The rear of a machine's top cover stands high above its steel roof and must be held down and propped there. The cover is ABS, 3.5 mm thick and painted outside, and no fastener may show on top. Its flat inner face lies 92.5 mm above the roof's upper face. The roof is 2 mm steel with a 5 mm hole at each place, reached from below. The nearest cover wall is about 36 mm from that hole. People lean on the cover, so take 300 N on one post. Solvent vapour is filtered out elsewhere. We use two in each machine, 800 a year.

With nothing allowed to show on top, the post has to be bonded to the cover's inside and screwed from below. ABS rod bonds to an ABS cover with the same cement and expands with it, which a metal post wouldn't.

The length is the gap itself, 92.5 mm. I take 25 mm rod: 300 N on its 491 mm² is 0.6 MPa, and the same area serves as the glue joint. A post that stout stands square while the cement sets.

In the foot is a 3.4 mm pilot hole, 14 mm deep, for a 4.2 x 13 mm tapping screw. Past the 2 mm roof, 11 mm of screw bites, and the tip doesn't reach the bottom. The roof's 5 mm hole takes up small errors in gluing. Sawing rod and drilling one hole needs no mould, which 800 plain posts a year wouldn't repay.

The part in CadQuery (millimetres):

```python
"""Tall cover post."""

import cadquery as cq

TOP_Z = 1075
COVER_WALL = 3.5
PLATEAU_Z = 1171
COVER_POST_D = 25
POST_PILOT = (3.4, 14)
height = PLATEAU_Z - COVER_WALL - TOP_Z


def drill(d, depth):
    """A blind hole that ends in the drill's point."""
    return (
        cq.Workplane("XZ")
        .polyline([(0, 0), (d / 2, 0), (d / 2, depth), (0, depth + 0.3 * d)])
        .close()
        .revolve(360, (0, 0), (0, 1))
    )


result = (
    cq.Workplane("XY")
    .circle(COVER_POST_D / 2)
    .extrude(height)
    .cut(drill(*POST_PILOT))
)
```
